Job: close a robot vacuum's wheel gearbox, hold the shafts' outer ends, take the suspension spring and stop the arm's swing. Datum: arm pivot; x rear, y up, z outboard; mm.

- Body joint at z 4.2, walls 1.5. Screws 2.6, heads 4.9: (59.9, -21.2), (86.2, -3.8), (26.3, -2.3), (53, 15.4). Peg 1.95 × 2 at (66.2, -26).
- Gear pins, 2 diameter: (38.05, 9.61) to z 10.5, (52.10, -3.48) to z 9.5, (69.67, -2.56) to z 4.8. Gears end at z 7.0, 6.7, 2.3.
- Axle (77.56, -17.40): bush 9 × 4 from z 3.8.
- Spring loop, 0.8 wire, at (18, 36), z 3.5; pull 17.4 N rearward.
- Housing stops, from z 10.8 outward: y -0.6 with the arm down, y 37.2 with it 22° up. Estimated blow 155 N.
- Housing wall from z 14.7 in the stops' corners, 15.2 beside them.
- Dust and hair outside, grease inside. 300,000 a year.

A lid alone would be simple, but the blow of 155 N makes the stop lug the main feature. Its upper side runs along the lid's rim, by the case wall, and it reaches z 14.6, which gives 3.8 mm of overlap with the stops. Two ribs cross its hollow inside, and its inner sides spread at the foot. One edge lies level with the arm down, the other with the arm up, so each lands flat.

The cover is injection moulded in ABS with a 1.8 mm top. A stepped lip enters the body and keeps grease in and dust out. Pin holes are 2.14 mm, so three pins and a dowel find their places together. Round pads outside give the two higher pins their depth, and back the bush, without a thicker lid.

Screw heads sit in recesses, clear of the housing. The spring hooks over a 3.6 mm horn on a tongue from the rim, and a barb keeps the loop from slipping off.

CAD program (build123d, mm):

```python
"""Left gearbox cover."""

import math
from functools import cache
from build123d import *

TRAVEL = 22  # of the arm: 30 mm at the wheel
WALL, DRAFT, DEEP_DRAFT = 1.8, 1, 0.6


def step(start, length, angle):
    return start[0] + length * math.cos(math.radians(angle)), start[1] + length * math.sin(math.radians(angle))


def swung(point, angle):
    """A point turned about the arm's pivot."""
    return step((0, 0), math.hypot(*point), math.degrees(math.atan2(point[1], point[0])) + angle)


STAGES = [(0.5, 12, 48, 0.3, 4, -8), (0.6, 19, 45, 0, 3.6, -43), (0.8, 13, 31, 0.3, 4.8, 3), (0.8, 13, 29, 0.3, 7, -62)]
SHAFTS = [(23.2, 11.7)]
for module, small, large, _, _, way in STAGES:
    SHAFTS.append(step(SHAFTS[-1], module * (small + large) / 2, way))
MOTOR, *PINS, AXLE = SHAFTS
GEAR_FACES = [(-2.3, 6.7), (6.7, -2.8), (2.3, -10.2)]  # z of each compound gear's wheel end and pinion end
COLLAR_H = 0.3
GEAR_PLAY = 0.2
GEAR_ENDS = [sorted((wheel, pinion + math.copysign(COLLAR_H, pinion - wheel))) for wheel, pinion in GEAR_FACES]
PIN_D, PIN_L, PIN_Z, PIN_BOSS_D, PIN_PLAY = 2, 18, (-7.5, -8.5, -13.2), 5, 0.14
BUSH_OD = 9
BUSH_L = 4
BUSH_BOSS_D = 12.4
CRUSH_RIBS, CRUSH_D, CRUSH_GRIP = 6, 1, 0.2
FLOOR_Z, SPLIT_Z, COVER_Z, CASE_WALL = -12.5, 4.2, 9, 1.5
ROOM_Z, CEILING_Z = FLOOR_Z + WALL, COVER_Z - WALL
BUSH_Z = (ROOM_Z - BUSH_L, 3.8)
CASE_SCREWS = [(59.9, -21.2), (86.2, -3.8), (26.3, -2.3), (53, 15.4)]
RECESS_D, RECESS_Z, RECESS_BOSS_D = 5.5, 6, 8
DOWEL = (66.2, -26)
DOWEL_D = 2.2
CASE = [(*MOTOR, 16), (19, 5, 10), (30, -14.3, -6.3), (44, -10.6, 8), (76, -18, 15), (*AXLE, 14.4), (90.6, -6.9, -1),
        (*CASE_SCREWS[1], 4.2), (*PINS[2], 15.5), (26, 14, 13.7)]
COVER_PADS = [(MOTOR, 11.6, 0.8), (PINS[0], 11.6, 0.6), (PINS[0], 4.2, 3), (PINS[1], 6.4, 2), (AXLE, 9.6, 1)]  # place, diameter, height
LIP_T, LIP_H, LIP_PLAY = 1, 1.3, 0.05
SILL_Y = (-0.6, 37.2)
STOP_LUG_Z = 14.6
STOP_LUG = [(61, SILL_Y[0]), (86.4, SILL_Y[0]), (86.2, 1), *[swung((x, SILL_Y[1]), -TRAVEL) for x in (71, 56)]]
LUG_RIB_XS, LUG_FOOT = (69.5, 76), 1.2
HORN = (18, 36)
POST_D = 3.6
BARB = 1.2
SPRING_Z = 3.5
BARB_Z = (SPRING_Z - 2, SPRING_Z - 0.7)
TAPPING_CLEAR = 3
CUT = Mode.SUBTRACT
ON_BASE = (Align.CENTER, Align.CENTER, Align.MIN)


def tangent_outline(circles, inset=0):
    """Circles, taken anticlockwise, joined by their common tangents."""
    circles = [((x, y), r - inset) for x, y, r in circles]
    pairs = list(zip(circles, circles[1:] + circles[:1]))
    normals = [math.degrees(math.atan2(b[1] - a[1], b[0] - a[0]) - math.acos((r - q) / math.dist(a, b))) for (a, r), (b, q) in pairs]
    with BuildSketch() as sketch:
        with BuildLine():
            for k, ((a, r), (b, q)) in enumerate(pairs):
                if r:
                    sweep = (normals[k] - normals[k - 1]) % math.copysign(360, r)
                    ThreePointArc(*[step(a, r, normals[k - 1] + sweep * share) for share in (0, 0.5, 1)])
                Line(step(a, r, normals[k]), step(b, q, normals[k]))
        make_face()
    return sketch.sketch


def polygon(points, inset=0):
    with BuildSketch() as sketch:
        Polygon(*points, align=None)
        if inset:
            offset(amount=-inset, kind=Kind.INTERSECTION)
    return sketch.sketch


def rectangle(xs, ys, radius=0):
    with BuildSketch() as sketch:
        with Locations((sum(xs) / 2, sum(ys) / 2)):
            Rectangle(abs(xs[1] - xs[0]), abs(ys[1] - ys[0]))
        if radius:
            fillet(sketch.vertices(), radius)
    return sketch.sketch


def slot(a, b, width):
    return tangent_outline([(*a, width / 2), (*b, width / 2)])


def around(middle, size):
    return middle - size / 2, middle + size / 2


def pad(sketch, z0, z1, draft=DRAFT, mode=Mode.ADD):
    """Extrudes a sketch from z0 up or down to z1, narrowing by the draft."""
    solid = extrude(sketch, abs(z1 - z0), taper=draft, mode=Mode.PRIVATE)
    solid = Pos(0, 0, z0) * (solid if z1 > z0 else solid.mirror(Plane.XY))
    if mode != Mode.PRIVATE:
        add(solid, mode=mode)
    return solid


def boss(places, diameter, z0, z1, draft=DRAFT, mode=Mode.ADD):
    """Round bosses from z0 up or down to z1, narrowing by the draft."""
    high = abs(z1 - z0)
    with Locations(*[Location((*place, z0), (0 if z1 > z0 else 180, 0, 0)) for place in places]):
        if draft:
            Cone(diameter / 2, diameter / 2 - high * math.tan(math.radians(draft)), high, align=ON_BASE, mode=mode)
        else:
            Cylinder(diameter / 2, high, align=ON_BASE, mode=mode)


def bore(places, diameter, z0, z1, draft=0):
    boss(places, diameter, z0, z1, draft, CUT)


def gear_room(inset):
    """The gearbox's inside, without the ear round the rear screw."""
    return tangent_outline([circle for circle in CASE if abs(circle[2]) > 5], inset)


def bush_seat(mouth, floor):
    """A seat with a lead-in, whose ribs the bush crushes."""
    bore([AXLE], BUSH_OD + 0.15, mouth, floor, DEEP_DRAFT)
    boss([step(AXLE, (BUSH_OD - CRUSH_GRIP + CRUSH_D) / 2, 360 * (k + 0.5) / CRUSH_RIBS) for k in range(CRUSH_RIBS)], CRUSH_D, floor, mouth, 0)
    bore([AXLE], BUSH_OD + 0.4, mouth, (mouth + floor) / 2, 20)


def horn_barb(grow=0):
    return slot(HORN, step(HORN, BARB + 0.6, 150), 2.4 + grow)


@cache
def make_left_gearbox_cover():
    with BuildPart() as cover:
        pad(tangent_outline(CASE), SPLIT_Z, COVER_Z)
        fillet(cover.faces().sort_by(Axis.Z)[-1].edges(), 0.5)
        # stepped lip
        pad(gear_room(CASE_WALL + LIP_PLAY), SPLIT_Z, SPLIT_Z - LIP_H, 3)
        pad(gear_room(CASE_WALL + LIP_PLAY + LIP_T), SPLIT_Z - LIP_H, CEILING_Z, mode=CUT)
        bore(CASE_SCREWS, RECESS_BOSS_D + 1, SPLIT_Z - LIP_H, SPLIT_Z)
        bore([DOWEL], RECESS_BOSS_D, SPLIT_Z - LIP_H, SPLIT_Z)
        # ribbed stop lug: it stands on the lid's rim, and its inner sides have a spread foot
        pad(polygon(STOP_LUG), COVER_Z, STOP_LUG_Z)
        add(pad(polygon(STOP_LUG, -LUG_FOOT), COVER_Z, COVER_Z + LUG_FOOT + 0.1, 45, Mode.PRIVATE)
            & pad(tangent_outline(CASE, 2), COVER_Z, STOP_LUG_Z, 0, Mode.PRIVATE))
        with BuildSketch(mode=Mode.PRIVATE) as cells:
            add(polygon(STOP_LUG, WALL))
            for x in LUG_RIB_XS:
                add(rectangle(around(x, CASE_WALL), (-20, 20)), mode=CUT)
        pad(cells.faces(), STOP_LUG_Z, COVER_Z, mode=CUT)
        # sunk screws, dowel hole, and the pads over the shafts
        boss(CASE_SCREWS, RECESS_BOSS_D, CEILING_Z + 0.2, SPLIT_Z)
        pad(tangent_outline([(*DOWEL, DOWEL_D / 2 + 1.3), (*CASE_SCREWS[0], 2), (61, -26, 1.5)]), CEILING_Z + 0.2, SPLIT_Z)
        bore(CASE_SCREWS, RECESS_D, COVER_Z + LUG_FOOT, RECESS_Z, DRAFT)
        bore(CASE_SCREWS, TAPPING_CLEAR, SPLIT_Z, RECESS_Z)
        bore([DOWEL], DOWEL_D, SPLIT_Z, COVER_Z)
        bore([DOWEL], DOWEL_D + 0.2, COVER_Z, RECESS_Z, DRAFT)
        for place, diameter, high in COVER_PADS:
            boss([place], diameter, COVER_Z, COVER_Z + high - 0.3)
            boss([place], diameter - 2 * (high - 0.3) * math.tan(math.radians(DRAFT)), COVER_Z + high - 0.3, COVER_Z + high, 45)
        # seats of the gear pins and the outer bush
        for place, (_, high) in zip(PINS[1:], GEAR_ENDS[1:]):
            boss([place], PIN_BOSS_D, CEILING_Z, high + GEAR_PLAY)
        for place, z in zip(PINS, PIN_Z):
            bore([place], PIN_D + PIN_PLAY, 0, z + PIN_L + 0.3)
        boss([AXLE], BUSH_BOSS_D, CEILING_Z, BUSH_Z[1])
        bush_seat(BUSH_Z[1], BUSH_Z[1] + BUSH_L)
        # spring horn
        pad(tangent_outline([(13.6, 23, 0), (16.4, 25.2, 0), (22.5, 26.7, 0), (*HORN, POST_D / 2)]), SPLIT_Z, SPLIT_Z + 3, 0)
        boss([HORN], POST_D, SPLIT_Z, BARB_Z[0], 0)
        pad(horn_barb(), *BARB_Z, 0)
    return cover.part


result = make_left_gearbox_cover()
```
